A robot's head stands on a fixed aluminium tube. The tube and the hole it rises from need covering, from the chest to the head.

Datum: the top of the chest cover, on the tube's axis.
- The tube is 36 mm across.
- The chest cover has a 68 mm round hole and a wall about 2.4 mm thick. It comes in a front and a back half, which close round the neck after this part is in place.
- The head's underside is 38 mm above the datum and 59 mm across there. The head is fitted last.
- The neck doesn't move. The part carries no load but must not rattle loose or lift.
- No screws should show.
- Dry indoors, painted; 60 a year.

Because the chest cover closes in two halves, the sleeve can be held by the cover itself. Its foot has a groove 67.4 mm across. A flange 83 mm across lies over the hole's edge, and a lip 74 mm across catches under it, 3 mm all round. No screw is needed, and the sleeve drops over the tube in one piece.

The groove is 4.8 mm high, looser than the 2.4 mm wall needs; the head, fitted last, keeps the sleeve from lifting.

Above the flange the outside sweeps in to 59 mm, the size of the head's underside, and ends 0.3 mm below it. The top is closed by a 3 mm wall with a 36.4 mm hole, which centres the sleeve on the tube. The side wall there is 2.4 mm.

An undercut groove would complicate a mould, but laser-sintered PA12 takes it as drawn.

The model, in FreeCAD:

```python
"""Neck sleeve. The top of the chest cover is at z = 372 (NECK_FOOT); z points up, along the tube's axis."""

import math

import FreeCAD as App
import Part
from FreeCAD import Vector

WALL, SEAM = 2.4, 0.3  # covers


def outline(corners):
    """A face through corners (radius, height) or (radius, height, fillet radius)."""
    points, runs = [Vector(c[0], 0, c[1]) for c in corners], []
    for k, here in enumerate(points):
        radius = corners[k][2] if len(corners[k]) > 2 else 0
        if not radius:
            runs.append((here,))
            continue
        back = (points[k - 1] - here).normalize()
        on = (points[(k + 1) % len(points)] - here).normalize()
        half = back.getAngle(on) / 2
        reach = radius / math.tan(half)
        middle = (back + on).normalize() * (radius / math.sin(half) - radius)
        runs.append((here + back * reach, here + middle, here + on * reach))

    edges = []
    for run, following in zip(runs, [*runs[1:], runs[0]]):
        if len(run) == 3:
            edges.append(Part.Arc(*run).toShape())
        if (following[0] - run[-1]).Length > 1e-6:
            edges.append(Part.LineSegment(run[-1], following[0]).toShape())
    return Part.Face(Part.Wire(edges))


def spun(corners):
    """A profile (radius, height) revolved about the z axis."""
    return outline(corners).revolve(Vector(0, 0, 0), Vector(0, 0, 1), 360)


NECK_SEAM, NECK_R = 410, 29.5
NECK_HOLE_R, NECK_FOOT = 34, 372
NECK_TUBE_R = 18


def make_neck_sleeve():
    r, tube, top = NECK_R, NECK_TUBE_R + 0.2, NECK_SEAM - SEAM
    return spun([
        (tube, top), (r, top), (r + 1, 386, 30),
        (r + 12, NECK_FOOT + 1.5), (r + 12, NECK_FOOT + 0.3),
        (NECK_HOLE_R - 0.3, NECK_FOOT + 0.3), (NECK_HOLE_R - 0.3, 367.5),
        (NECK_HOLE_R + 3, 367.5), (NECK_HOLE_R + 3, 365),
        (r + 1, 365), (r - WALL, 390), (r - WALL, top - 3), (tube, top - 3),
    ])


result = make_neck_sleeve()
Part.show(result)
```
